A lifting cart shifts sideways by sliding 50 mm each way on its round front axle, 50.8 mm in diameter. Each of two housings holds a bronze bush, 40 mm long and 60.4 mm outside, and at both ends a press-in wiper 60.33 mm outside and 6.35 mm wide. It is welded into a 12.7 mm cheek with a 76.6 mm hole; at full travel a tyre comes within 47 mm of the cheek's outer face. With a pane swung to one side, one housing carries about 12 kN. The sliding faces need grease in wet, dirty use, and 300 housings are made a year.

Bush, wipers and grease share one straight bore of 60.33 mm, so a single cut keeps them in line. I turn the housing from thick S355 tube with stock left inside, and bore it after welding, because the weld's heat would distort a finished seat.

The length is 80 mm: 40 for the bush, 12.7 for two wipers and 27.3 for a grease chamber. A grease nipple's hole, 20 mm from the inner end, opens into the middle of that chamber. The bush sees 12,000 / (50.8 x 40) = 5.9 MPa.

An outside diameter of 76.2 mm leaves a 7.9 mm wall and drops into the cheek's hole with 0.4 mm of play for welding. Small chamfers at the bore lead bush and wipers in.

CAD program (FreeCAD, mm):

```python
"""Axle housing."""

import FreeCAD as App
import Part
from FreeCAD import Vector

HOUSING_D, HOUSING_IN, HOUSING_OUT, HOUSING_BORE = 76.2, 100, 180, 60.33
NIPPLE_AT = 20
X, Z = Vector(1, 0, 0), Vector(0, 0, 1)


def make_boss(length, bore, seat):
    """A turned sleeve with one straight bore; the housing's inner end is z = 0."""
    inner, outer = bore / 2, seat / 2
    points = [
        Vector(inner + 0.5, 0, 0),
        Vector(outer - 1, 0, 0),
        Vector(outer, 0, 1),
        Vector(outer, 0, length - 1),
        Vector(outer - 1, 0, length),
        Vector(inner + 0.5, 0, length),
        Vector(inner, 0, length - 0.5),
        Vector(inner, 0, 0.5),
    ]
    section = Part.Face(Part.makePolygon(points + points[:1]))
    return section.revolve(Vector(0, 0, 0), Z, 360)


housing = make_boss(HOUSING_OUT - HOUSING_IN, HOUSING_BORE, HOUSING_D)
housing = housing.cut(Part.makeCylinder(6 / 2, HOUSING_D, Vector(0, 0, NIPPLE_AT), X))

result = housing
Part.show(result)
```
